In a battery tray, two cells lie head to tail, and at one end the plus contact of the first must be joined to the minus spring of the second. Both contacts are held by 2.5 mm tubular rivets through the same flat plastic wall, 14.6 mm apart. The spring's base rests on two ribs of this wall, 0.5 mm thick, which stand 6 mm apart on either side of its rivet and end 1 mm above the rivet's centre. The link lies against the wall's inner face and is clamped under the plus rivet's 5.8 mm head and, at the other rivet, under the spring's first turn. The tray allows it a thickness of 0.5 mm. It carries 0.2 A, with moments of 0.6 A, at 3 V, where every tenth of a volt counts. The tray is used indoors; 50,000 links a year.

A straight run with a hook at each end does this, and a wire former makes it without waste. I use 0.5 mm brass, tinned against tarnish under the contacts. Over 14.6 mm it has about 5 milliohm, so 0.6 A costs 3 mV.

Each hook is bent to a 1.6 mm radius at the wire's centre, which leaves 2.7 mm inside for the 2.5 mm rivet and 3.7 mm outside, well under the 5.8 mm head. The hooks turn through 190 degrees and stop there. A full eye would cross the straight run and stand 1 mm thick, twice what the tray allows.

The two hooks wrap the outer sides of their rivets, so the link cannot slide off either way along the wall, even before the rivets are set. All bends lie in one plane, and it sits flat, provided that the straight run goes above the rivets. There it clears the rib beside the spring's rivet by 0.35 mm; the other way up it would lie on that rib and stand 1 mm off the wall.

CAD program (CadQuery, mm):

```python
"""Link wire. It joins the two cells in series: one eye under the plus contact, the other under the spring's eye.
The origin lies midway between the rivets' centres, in the wire's middle plane; -Y is up in the tray."""

import math

import cadquery as cq

CELL_PITCH = 14.6
LINK_WIRE, LINK_EYE_R, LINK_EYE_ANGLE = 0.5, 1.6, 190

x, r = CELL_PITCH / 2, LINK_EYE_R
end = math.radians(LINK_EYE_ANGLE - 90)
mid = math.radians(LINK_EYE_ANGLE / 2 - 90)
start = (-x - r * math.cos(end), r * math.sin(end))

path = (
    cq.Workplane("XY")
    .moveTo(*start)
    .threePointArc((-x - r * math.cos(mid), r * math.sin(mid)), (-x, -r))
    .lineTo(x, -r)
    .threePointArc(
        (x + r * math.cos(mid), r * math.sin(mid)),
        (x + r * math.cos(end), r * math.sin(end)),
    )
)

section = cq.Plane(
    origin=(*start, 0),
    xDir=(0, 0, 1),
    normal=(-math.sin(end), -math.cos(end), 0),
)
link = cq.Workplane(section).circle(LINK_WIRE / 2).sweep(path)

result = link
```
